- Closes the hydraulic cylinder that works an underwater gripper, and guides its rod. Oil to 160 bar inside, silty sea water outside.
- Datum: the cylinder's front face, depths measured inward.
- Cylinder mouth: 32 mm bore to 3 mm deep, then 27 mm to 28 mm deep. An oil port, 3 mm across, opens 26 mm deep and must stay clear.
- The piston runs in a 25 mm bore behind the mouth. Its front must stop at 29 mm.
- Rod: 11.95 mm steel, pushed sideways when the grip is uneven.
- Rod seal for a groove 16.9 × 2.2 mm; press-in wiper 18 × 3.5 mm.
- A palm plate with a 24 mm hole is screwed to the front face by four M5 screws. It must be centred on the rod.
- One a vehicle, 12 a year.

There is little length for a separate guide, so the gland itself is the bearing. Phosphor bronze runs well on a steel rod and stands sea water. The 12 mm bore is reamed and guides the rod over about 27 mm, outside the seal's groove.

From the inside out, a 16 mm nose stops the piston at 29 mm. Being slim, it leaves a ring of space in front of the oil port. A 26.95 mm spigot follows, with an O-ring that seals in the cylinder's mouth. A flange 3 mm thick fills the recess flush with the face.

The palm plate traps this flange, so the gland needs no thread. Oil in front of the piston pushes it out with 16 × 459 mm² = 7.3 kN. With the oil behind the piston instead, and no pressure in front, the piston presses on the nose with 16 × 491 mm² = 7.9 kN. The flange then bears on the palm with 7,900 / 342 = 23 MPa, and each M5 screw takes 2.0 kN.

A 4 mm high pilot, 23.95 mm across, centres the palm and holds the wiper. Turning bore, spigot, grooves and pilot in one chucking, the pilot with a grooving tool behind the flange, keeps rod, cylinder and palm in line.

The part in CadQuery (millimetres):

```python
"""Jaw gland. Z is the rod's axis and points out of the cylinder, whose front face lies at z = 98."""

import cadquery as cq

SEAL_GROOVE = {2: (1.5, 2.8), 2.5: (2, 3.4), 3.5: (2.75, 4.8)}  # O-ring cord: depth, width
PLAY, LEAD = 0.05, 0.5  # running fit, taken off the shaft; lead-in chamfer
JAW_STROKE = 11
ROD_D = 12
CYL_MOUTH = (27, 106)  # bore of the cylinder's mouth; the second number isn't used here
PISTON_L = 13
ROD_SEAL = (16.9, 2.2)
WIPER = (ROD_D, 18, 3.5)
PAD_D = 16
SPINDLE_FLANGE = (56, 98)
JAW_GLAND_Z = 76
JAW_PISTON = (45, PISTON_L)
JAW_PILOT = (24, 4)


def ring(inner, outer, z0, z1):
    return cq.Workplane("XY", origin=(0, 0, z0)).circle(outer / 2).circle(inner / 2).extrude(z1 - z0)


def seal_groove(d, z, cord):
    depth, width = SEAL_GROOVE[cord]
    return ring(d - 2 * depth, d + 1, z - width / 2, z + width / 2)


def inside_groove(d, groove, z):
    """Root and width, from z on."""
    return ring(d - 1, groove[0], z, z + groove[1])


JAW_GLAND_SEALS = (JAW_GLAND_Z + 6, JAW_GLAND_Z + 12)  # middle of the O-ring's groove; start of the rod seal's groove

stop, end, spigot, pilot = sum(JAW_PISTON) + JAW_STROKE, SPINDLE_FLANGE[1], CYL_MOUTH[0] - PLAY, JAW_PILOT[0] - PLAY
_, wiper, sunk = WIPER

gland = (
    cq.Workplane("XY", origin=(0, 0, JAW_GLAND_Z))
    .circle(spigot / 2).extrude(end - 3 - JAW_GLAND_Z)
    .faces("<Z").edges().chamfer(LEAD)
    .faces(">Z").workplane().circle(31.8 / 2).extrude(3)
    .faces(">Z").workplane().circle(pilot / 2).extrude(JAW_PILOT[1])
    .faces("<Z").workplane().circle(PAD_D / 2).extrude(JAW_GLAND_Z - stop)
    .faces(">Z").workplane().cboreHole(ROD_D, wiper, sunk)
    .faces(">Z").edges().chamfer(LEAD)
    .faces("<Z").edges(cq.selectors.RadiusNthSelector(0)).chamfer(LEAD)
)
gland = gland.cut(seal_groove(CYL_MOUTH[0], JAW_GLAND_SEALS[0], 2))
gland = gland.cut(inside_groove(ROD_D, ROD_SEAL, JAW_GLAND_SEALS[1]))

result = gland
```
